This is the lowest structural level of an indoor delivery robot, and 1,000 are needed a year. Measured from the robot's centre (x right, y rearward), it meets four M8 posts at (±185, ±120), and two rear casters at (±145, 175), each with a 70 x 58 mm plate, four M6 screws on 54 x 42 mm and a load of up to 250 N. Two steel stiffening rails, 4.76 mm thick, stand on it at x = ±90, with tabs 20 mm long at y = ±130. A battery of 160 x 180 mm passes up through the middle. Drive wheels of 165 mm diameter and 45 mm width turn at (±185, 0), with their axles at plate height, and move 13 mm fore and aft. Front caster heads of 22 mm radius at (±139.5, -168) move 13 mm. All must stay inside a base of 460 x 510 mm.

On each side, drive wheel and front caster hang on a rocker at x = ±139.5, which passes through the plate beside the wheel, together with the motor leads. Four cover posts are welded into the side edges at y = ±110, by tabs of 10 x 4.76 mm. M4 screws go into threads in the plate: eight for the skirts at (±209, ±160) and (±60, ±236), four for the battery tray at (±55, ±108), two for the battery strap at (0, ±105), four for the motor driver at (±69, -130) and (±69, -190), and two for the light bracket at (±70, -213). The power board stands on six self-clinching M3 standoffs at (±80, 127), (±80, 221), (-8, 127) and (-20, 208). Two grommets for 16 mm holes, at (87, -190) and (-98, 195), pass the leads of the safety edges and their plugs.

Much of this part is openings, so I cut it from flat plate by laser: any outline costs only cutting time. Mild steel welds to the rails, which an aluminium plate would not.

The thickness is 4.76 mm. A rear caster stands 68 mm from its nearest post and its wheel trails by 25 mm, so 250 N gives up to 23.3 N m. Over a strip as wide as the caster's 70 mm plate, that is 23,300/264 = 88 MPa, well below the 235 MPa yield.

The wheel wells reach y = ±99. After the wheel's 82.5 mm radius and 13 mm of movement, 3.5 mm remains. The front openings are 71 x 98 mm and leave 40 mm behind the swivel, where the moving head needs 35.

The battery opening is 162 x 184 mm: 1 mm of play at each side keeps the pack from shifting sideways. The caster holes are 8.7 mm, for self-clinching M6 nuts, so nobody has to hold a nut from above. The rail slots have 0.2 mm of play, so the rails locate themselves for welding.

The model, in build123d:

```python
"""Chassis plate. z counts from the floor, and the plate's underside lies at 85. The 4 mm holes are M4 threads, drawn at full diameter: cut them 3.3 mm for the tap."""

import math
from build123d import *

WALL = 3
DRAFT = 1
PLATE_T = 4.76
STANDOFF_D = 4.2
CLEAR = {3: 3.4, 4: 4.5, 5: 5.5, 6: 6.6, 8: 9}  # clearance holes, ISO 273 medium
CLINCH = {3: (4.2, 6.3, 1.5), 4: (5.4, 7.9, 2), 6: (8.7, 11, 4)}  # self-clinching nuts: hole, body and height
BASE_X, BASE_R = 230, 55  # half width, corner
BASE_Y = 255  # half length
BAND_TOP = 200
CHASSIS_Z, CHASSIS_INSET = 85, 11
CHASSIS_TOP = CHASSIS_Z + PLATE_T
RAIL_X = 90
TAB_Y = 130
TAB_L = 20
TAB_PLAY = 0.2


def both(*spots):
    """These points and their mirror images left of the middle."""
    return [(side * x, *rest) for x, *rest in spots for side in (1, -1)]


def grid(x, y, dx, dy):
    """Four points, dx by dy apart, about (x, y)."""
    return [(x + i * dx / 2, y + j * dy / 2) for j in (-1, 1) for i in (1, -1)]


BASE_POSTS = grid(0, 0, 370, 240)
SKIRT_SCREWS = both((209, -160), (60, -236))  # of the front half
COVER_POST_Y = 110
COVER_POST_W = 20
GROMMET_D, EDGE_GROMMETS = 16, [(87, -190), (-98, 195)]  # their bore of 12 passes the plugs
TYRE_W = 45
TRACK = 370
WHEEL_WELL_Y, ROCKER_BAY = 99, (100, 60)
NOSE_OPENING = (104, 175, -226, -128, 20)
CASTERS = both((145, 175))
CASTER_HOLES = (54, 42)
CASTER_SCREWS = [spot for x, y in CASTERS for spot in grid(x, y, *CASTER_HOLES)]
BATTERY = (160, 180, 120)
TRAY_SCREWS, STRAP_SCREWS = grid(0, 0, 110, 216), [(0, -105), (0, 105)]
DRIVER_Y = -160
DRIVER_HOLES = (138, 60)
POWER_Y = 174
POWER_HOLES = [*grid(0, 0, 160, 94), (-8, -47), (-20, 34)]  # the corners, and a post at each row of plugs
LIGHT_SCREWS = both((70, -213))


def lean(height, angle=DRAFT):
    return height * math.tan(math.radians(angle))


def level(z):
    return Plane.XY.offset(z)


def outline(plane, *corners):
    """A polygon on the plane; a third number rounds that corner."""
    with BuildSketch(plane) as sketch:
        Polygon(*[corner[:2] for corner in corners], align=None)
        for u, v, *radius in corners:
            if radius and radius[0] > 0:
                fillet(sketch.vertices().sort_by_distance((u, v, 0))[0], radius[0])
    return sketch.sketch.face()


def window(plane, u0, u1, v0, v1, r=0, r_far=None):
    """A rectangle between these limits, with round corners; r_far is for those at v1."""
    r_far = r if r_far is None else r_far
    return outline(plane, (u0, v0, r), (u1, v0, r), (u1, v1, r_far), (u0, v1, r_far))


def base_plan(z, inset=0):
    return window(level(z), inset - BASE_X, BASE_X - inset, inset - BASE_Y, BASE_Y - inset, BASE_R - inset)


def circles(spots, d):
    with Locations(*spots):
        Circle(d / 2, mode=Mode.SUBTRACT)


def shifted(spots, dx, dy):
    return [(x + dx, y + dy) for x, y in spots]


COVER_POST_X = BASE_X - WALL - lean(BAND_TOP - CHASSIS_TOP)  # where the covers' leaning wall meets the chassis

with BuildPart() as plate:
    with BuildSketch(level(CHASSIS_Z)):
        add(base_plan(0, CHASSIS_INSET))
        RectangleRounded(2 * BASE_X - 8, 2 * (COVER_POST_Y + COVER_POST_W), 3)  # ears for the cover posts
        with GridLocations(2 * BASE_X, 2 * COVER_POST_Y, 2, 2):
            Rectangle(2 * (BASE_X - COVER_POST_X + PLATE_T + TAB_PLAY), COVER_POST_W / 2 + TAB_PLAY, mode=Mode.SUBTRACT)
        RectangleRounded(BATTERY[0] + 2, BATTERY[1] + 4, 1, mode=Mode.SUBTRACT)
        # wheel wells, with a bay for the rocker and the motor leads, and the openings of the front casters
        lip, (inner, bay), (x0, x1, y0, y1, corner) = TRACK / 2 - TYRE_W / 2 - 4, ROCKER_BAY, NOSE_OPENING
        for side in (1, -1):
            add(outline(Plane.XY, *[(side * x, y, r) for x, y, r in (
                (BASE_X, -WHEEL_WELL_Y, 0), (lip, -WHEEL_WELL_Y, 8), (lip, -bay, 4), (inner, -bay, 8),
                (inner, bay, 8), (lip, bay, 4), (lip, WHEEL_WELL_Y, 8), (BASE_X, WHEEL_WELL_Y, 0))]), mode=Mode.SUBTRACT)
            add(window(Plane.XY, side * x0, side * x1, y0, y1, corner), mode=Mode.SUBTRACT)
        circles(CASTER_SCREWS, CLINCH[6][0])
        circles(BASE_POSTS, CLEAR[8])
        circles([*SKIRT_SCREWS, *[(-x, -y) for x, y in SKIRT_SCREWS]], 4)
        circles([*TRAY_SCREWS, *STRAP_SCREWS, *LIGHT_SCREWS, *grid(0, DRIVER_Y, *DRIVER_HOLES)], 4)
        circles(shifted(POWER_HOLES, 0, POWER_Y), STANDOFF_D)
        circles(EDGE_GROMMETS, GROMMET_D)
        with GridLocations(2 * RAIL_X, 2 * TAB_Y, 2, 2):
            Rectangle(PLATE_T + TAB_PLAY, TAB_L + TAB_PLAY, mode=Mode.SUBTRACT)
    extrude(amount=PLATE_T)

result = plate.part
```
